Three insulated mains cores of equal size, up to 11 across and 15 apart, lie in a plastic trough and must be held so that a 100 N tug on any one does not reach its terminal. Measured from the middle core, M3 screws rise from the trough's floor at 7.5 on either side, the trough's wall stands 21 to the left, a neighbouring clamp begins 25.5 to the right, and 14 mm are free along the cores. The friction of core on clamp and trough may be taken as 0.3; the place is dry and indoors, at up to 60 °C, and 3,000 a year are wanted.

A tug of 100 N, shared by friction above and below, needs 100/(2 x 0.3) = 167 N on each core. A flat bar across all three gives that with the two screws available.

The bar is 39 x 10 x 4 and ends 4.5 outside the outer cores' centres. Those cores lie 7.5 outside the screws, so the bar bends most at its screw slots: 167 x 7.5/(6.6 x 4²/6) = 71 MPa. Glass-polyester laminate, which bears roughly 130 MPa, would do for that.

But the bar must also bear the usual torque of an M3 screw. 0.5 Nm pulls with about 0.5/(0.2 x 0.003) = 830 N, where each screw needs 250 N, and the stress rises to 71 x 830/250 = 236 MPa. Glass-polyester would break from 250 x 130/71 = 458 N, or 0.27 Nm, which an installer's screwdriver soon passes, so a limit on the installation sheet would not save it. The bar is therefore cut from glass-epoxy laminate (FR4), which bears roughly 340 MPa, or 0.5 x 340/236 = 0.72 Nm; the installation sheet gives 0.5 Nm. FR4 also insulates, so a nicked core does not make the clamp live.

It is a plain outline, so a router cuts it from sheet without a die, the slots with a 3 mm cutter; a laser would char the edges, and char conducts. Tumbling breaks the edges that press on the insulation. The slots are 4.2 x 3.4, longer across the cores, so that the bar can tilt a little while the screws are tightened in turn.

The part in build123d (millimetres):

```python
"""Cable clamp. For line in and both neutrals, which are of one size. Routed from FR4 sheet, then tumbled."""

from build123d import *

POLE_PITCH = 15
GRIP_W = 10
GRIP_T = 4
GRIP_END = 4.5
GRIP_SLOT = 4.2
TUNNEL_EDGE = 1
CLEAR = {3: 3.4, 4: 4.5, 5: 5.5, 8: 9}
cores = 3

with BuildPart() as clamp:
    with BuildSketch():
        RectangleRounded((cores - 1) * POLE_PITCH + 2 * GRIP_END, GRIP_W, TUNNEL_EDGE)
        with GridLocations(POLE_PITCH, 0, cores - 1, 1):
            SlotOverall(GRIP_SLOT, CLEAR[3], mode=Mode.SUBTRACT)
    extrude(amount=GRIP_T)

result = clamp.part
```
